- Job: an upright plate across a robot's nose that holds the steering servo's bracket above the floor plate.
- Datum: floor plate's top, the robot's centre line, and the plate's front face.
- Two cast corner brackets, 17 mm wide and 22 high, join it to the floor. They lie on the front face at ±70 mm, each with one M4 countersunk screw 12 mm up.
- The servo's bracket lies on the rear face. Its two M4 screws enter from behind at 18 and 52 mm right of centre, 26.5 mm up.
- Load: the steering link pulls up to 240 N sideways, either way, about 60 mm behind the front face.
- Room: the steering arms swing to within 100 mm of the centre line on both sides; the deck is 100 mm up.
- 500 a year, dry indoor use.

Everything here is flat, so a laser-cut plate does the job, with four M4 threads tapped straight into it. There are no nuts to reach behind the servo.

The link's pull twists the plate about the vertical: 240 N x 0.058 m = 14 N·m. With the servo 35 mm off centre between brackets 140 mm apart, up to 14 x 105 / 140 = 10.5 N·m bends the plate. Through a hole, 52 mm of its height is left, and at 4.76 mm thickness that gives 53 MPa. 6061-T6 yields at about 270.

The thickness also gives each M4 screw more than its own diameter of thread.

The plate is 156 mm wide, which backs both corner brackets to within 0.5 mm of their outer edges and stays well inside the arms' swing. It is 56 mm high, and its upper corners are rounded to 4 mm.

The model, in build123d:

```python
"""Bulkhead. Carries the servo's bracket.

Drawn lying on its rear face, with the origin on the centre line at the floor plate's top:
x points to the robot's left, y up and z to the nose, so the front face is at z = THICK.
"""

from build123d import *

TYRE_D = 180
AXLE_Z = TYRE_D / 2
THICK = 4.76
SIDES = (1, -1)


def both(*points):
    """Each point on the left and on the right of the centre line."""
    return [(side * x, *rest) for x, *rest in points for side in SIDES]


FLOOR_Z = 56
NOSE_PLATE_R = 4
BULKHEAD = (156, 56)
CORNER_UP = 12
BULKHEAD_CORNER_X = 70
KNUCKLE_W = 45
KNUCKLE_UNDER = AXLE_Z - KNUCKLE_W / 2
BALL_W = 8
LINK_GAP = 2
LINK_Z = KNUCKLE_UNDER + LINK_GAP + BALL_W / 2
HORN_T = 6
HORN_Z = LINK_Z + BALL_W / 2 + LINK_GAP
SERVO_AT, SERVO_Z = (-35, 116), HORN_Z + HORN_T + 2.5
SERVO_LUG = 10.5
SERVO_BRACKET_Z = SERVO_Z + SERVO_LUG
SERVO_BRACKET_SCREWS = [(SERVO_AT[0] + side * 17, SERVO_BRACKET_Z - 16) for side in SIDES]


def pierce(*groups):
    """Round holes in the open sketch: (diameter, centres) for each size."""
    for d, centres in groups:
        with Locations(*centres):
            Circle(d / 2, mode=Mode.SUBTRACT)


def upright_plate(size, *holes):
    """A plate that stands on its long edge, with round upper corners."""
    with BuildPart() as plate:
        with BuildSketch() as outline:
            Rectangle(*size, align=(Align.CENTER, Align.MIN))
            fillet(outline.vertices().group_by(Axis.Y)[-1], NOSE_PLATE_R)
            pierce(*holes)
        extrude(amount=THICK)
    return plate.part


BULKHEAD_M4 = both((BULKHEAD_CORNER_X, CORNER_UP)) + [(x, z - FLOOR_Z) for x, z in SERVO_BRACKET_SCREWS]

result = upright_plate(BULKHEAD, (4, BULKHEAD_M4))
```
